Three of these stand in a row at 2.0 mm pitch in a miniature slide switch, so we need 15 million a year. Each takes 0.3 A at 6 V from a circuit board up to a sliding contact.

Heights are from the upper face of the plastic floor, which is 0.8 mm thick, moulded round the terminal, and must hold it against push and pull. The board's face is 1.5 mm below the datum. It is up to 1.6 mm thick, with 0.9 mm holes, and is soldered.

Above the floor, a sprung clip slides along the row. Its jaws are set for 0.3 mm of metal and touch between 0.35 and 0.7 mm up. The clip is 2.4 mm long, split into two 1.1 mm fingers with 0.2 mm between. It must never bridge the two outer terminals, should pass from one to the next without a bump, and is first pushed on from above. The channel round the row is 0.5 mm wide and 1.25 mm high. Dry indoor use.

The jaws set the thickness, 0.3 mm. I stamp the terminal from C260 brass and silver plate it last, so that the cut edges and ramps are covered too.

The blade is 1.4 mm wide. That puts the outer two 2 x 2.0 - 1.4 = 2.6 mm apart, 0.2 mm more than the clip. Its side edges are coined down 0.07 mm a face over 0.25 mm, so neighbouring flats are 0.6 + 0.5 = 1.1 mm apart, just one finger's width. The top edge has the same ramp, to open the jaws at assembly. The blade is 1.0 mm high, so its flat reaches 0.75 mm, above the contact.

In the floor, a 1.2 x 0.3 mm lug on the 0.7 mm shank keys it both ways. The shank enters the board hole, where it measures 0.76 mm across corners. The pin then narrows to 0.5 mm, has a small point, and ends 1.0 mm below a 1.6 mm board.

CAD program (FreeCAD, mm):

```python
"""Terminal."""

import FreeCAD as App
import Part
from FreeCAD import Vector

CORNER_R = 0.2
BASE_T = 0.8
PIN_T = 0.3
PIN_W = 0.5
PIN_L = 4.1
PIN_POINT = 0.1
BLADE_W = 1.4
BLADE_H = 1.0
RAMP_L = 0.25  # coined lead-in for the clip on the blade's sides and top
RAMP_H = 0.07
SHANK_W = 0.7
SHANK_L = 1.9
SHANK_TAPER = 0.3
LUG_W = 1.2  # keys the shank into the base
LUG_L = 0.3

ORIGIN = Vector(0, 0, 0)
X_AXIS = Vector(1, 0, 0)
Y_AXIS = Vector(0, 1, 0)
Z_AXIS = Vector(0, 0, 1)


def symmetric(half):
    """A whole outline from the corners (x, y) of its right half."""
    return half + [(-x, y) for x, y in reversed(half) if x]


def terminal_outline():
    """Half of a terminal: blade, lug, shank and pointed pin."""
    lug_top, lug_bottom = (LUG_L - BASE_T) / 2, -(LUG_L + BASE_T) / 2
    return [(BLADE_W / 2, BLADE_H), (BLADE_W / 2, 0), (SHANK_W / 2, 0),
            (SHANK_W / 2, lug_top), (LUG_W / 2, lug_top), (LUG_W / 2, lug_bottom), (SHANK_W / 2, lug_bottom),
            (SHANK_W / 2, -SHANK_L), (PIN_W / 2, -SHANK_L - SHANK_TAPER),
            (PIN_W / 2, 2 * PIN_POINT - PIN_L), (PIN_W / 2 - PIN_POINT, -PIN_L)]


def prism(points, direction):
    """A solid from the corners of its base, extruded along direction."""
    return Part.Face(Part.makePolygon(points + points[:1])).extrude(direction)


terminal = prism([Vector(x, -PIN_T / 2, z) for x, z in symmetric(terminal_outline())], Y_AXIS * PIN_T)
top_corners = [e for e in terminal.Edges
               if e.BoundBox.YLength > PIN_T / 2 and e.BoundBox.ZMin > BLADE_H - 0.01]
terminal = terminal.makeFillet(CORNER_R, top_corners)

# ramps on the blade's sides
side_ramp = prism([Vector(BLADE_W / 2 - RAMP_L, PIN_T / 2, 0),
                   Vector(BLADE_W / 2, PIN_T / 2, 0),
                   Vector(BLADE_W / 2, PIN_T / 2 - RAMP_H, 0)], Z_AXIS * BLADE_H)
side_ramps = side_ramp.fuse(side_ramp.mirror(ORIGIN, Y_AXIS))
side_ramps = side_ramps.fuse(side_ramps.mirror(ORIGIN, X_AXIS))

# and on its top
top_ramp = prism([Vector(-BLADE_W, PIN_T / 2, BLADE_H - RAMP_L),
                  Vector(-BLADE_W, PIN_T / 2, BLADE_H),
                  Vector(-BLADE_W, PIN_T / 2 - RAMP_H, BLADE_H)], X_AXIS * (2 * BLADE_W))
top_ramps = top_ramp.fuse(top_ramp.mirror(ORIGIN, Y_AXIS))

result = terminal.cut(side_ramps).cut(top_ramps).removeSplitter()
Part.show(result)
```
